A control circuit of 6 A enters a contactor at an M3 screw and must reach a small silver contact beside a moving slider; this part (200,000 a year) carries it and stays fixed when the wire is pulled with 50 N. Distances run outward from the slider's middle, whose face is at 4.5 mm: the contact is a rivet with a 1.5 mm shank at 8 mm, and the screw, with a 6.2 mm square washer, stands at 21.2 mm. The plastic housing offers a gate 4.9 mm wide and 1.5 mm high from 14 to 16.2 mm, then a chamber 7 mm wide that is open at 25 mm, with a groove 4.9 mm wide and 1.5 mm deep below its floor. The rivet is set before the part goes in: its head, 3 mm across and 1 mm high, passes through a slot 3.4 mm wide and 1.5 mm high above the gate, and its tail along a groove 2.8 mm wide and 0.7 mm deep below the strip.

The part can only enter from the open end, so it is a flat strip that pushes straight in and holds itself. It is stamped from 1.5 mm brass, to fill the gate's height, and silver-plated.

The inner tongue is 4.8 mm wide and passes the gate. The outer end is 6.7 mm wide, and its shoulder stops against the gate wall. Saw-tooth barbs bite about 0.3 mm into the gate and into the chamber's walls. They slope the way the strip goes in and catch when the wire pulls.

The rivet's hole is 1.6 mm. Beside it 3.2 x 1.5 = 4.8 mm² remain, so 6 A gives 1.3 A/mm².

For the screw, a collar is drawn 1 mm below the strip and tapped M3. The thread is then 2.5 mm long, five turns, and the collar, 4 mm across, slides in along the groove. The strip can't yield a much larger collar. A hole pierced at 1.5 mm and widened to a 2.8 mm bore for a rolled thread frees π/4 x (2.8² - 1.5²) x 1.5 = 6.6 mm³, and this collar takes π/4 x (4² - 2.8²) x 1 = 6.4 mm³ below the strip. One 4.5 mm across and 1.3 mm deep would need π/4 x (4.5² - 2.8²) x 1.3 = 12.7 mm³.

The part in OpenSCAD (millimetres):

```openscad
// Auxiliary contact.

$fn = 96;
eps = 0.01;

SMALL_T = 1.5;
AUX_CHAMBER = 3.5;
AUX_TERMINAL_X = 21.2;
AUX_BULKHEAD = [14, 16.2];
AUX_STRAP_X = [5.6, 24.8];
AUX_STRAP_HALF = [2.4, 3.35];
STUD_X = 8;
BARB = 0.35;  // saw teeth that bite into the housing
BARB_L = 1.5;
COLLAR_D = 4;
COLLAR_H = 1;  // the hole frees just enough brass for this collar
STUD_HOLE = 1.6;
CORNER_R = 0.8;

function both_y(half) =
    concat(half, [for (i = [len(half) - 1 : -1 : 0]) [half[i].x, -half[i].y]]);

// A quarter circle about a centre, counterclockwise from the angle a.
function quarter(centre, r, a) =
    [for (i = [0 : $fn / 4]) centre + r * [cos(a + i * 360 / $fn), sin(a + i * 360 / $fn)]];

function saw_tooth(at, edge, wall) =
    [[at - BARB_L, -edge], [at, -wall - BARB], [at, -edge]];

// The narrow part of a fixed contact. One pair of barbs bites into its gate;
// a second pair, on the wide end, into the chamber's walls.
function tongue(start, half, gate, shoulder) = concat(
    quarter([start + CORNER_R, -half[0] + CORNER_R], CORNER_R, 180),
    saw_tooth(gate - 1, half[0], half[0]),
    [[shoulder, -half[0]], [shoulder, -half[1]]]
);

AUX_STRAP = both_y(concat(
    tongue(AUX_STRAP_X[0], AUX_STRAP_HALF, AUX_BULKHEAD[1] - 0.5, AUX_BULKHEAD[1]),
    saw_tooth(AUX_STRAP_X[1] - 2, AUX_STRAP_HALF[1], AUX_CHAMBER),
    quarter([AUX_STRAP_X[1] - CORNER_R, -AUX_STRAP_HALF[1] + CORNER_R], CORNER_R, 270)
));

// An extruded M3 collar under a strip whose top face is at z = SMALL_T.
module collar() {
    translate([0, 0, -COLLAR_H])
        cylinder(d = COLLAR_D, h = SMALL_T + COLLAR_H);
}

module hole(d) {
    translate([0, 0, -COLLAR_H - eps])
        cylinder(d = d, h = SMALL_T + COLLAR_H + 2 * eps);
}

module strap() {
    difference() {
        union() {
            linear_extrude(SMALL_T) polygon(AUX_STRAP);
            translate([AUX_TERMINAL_X, 0, 0]) collar();
        }
        translate([AUX_TERMINAL_X, 0, 0]) hole(3);
        translate([STUD_X, 0, 0]) hole(STUD_HOLE);
    }
}

strap();
```
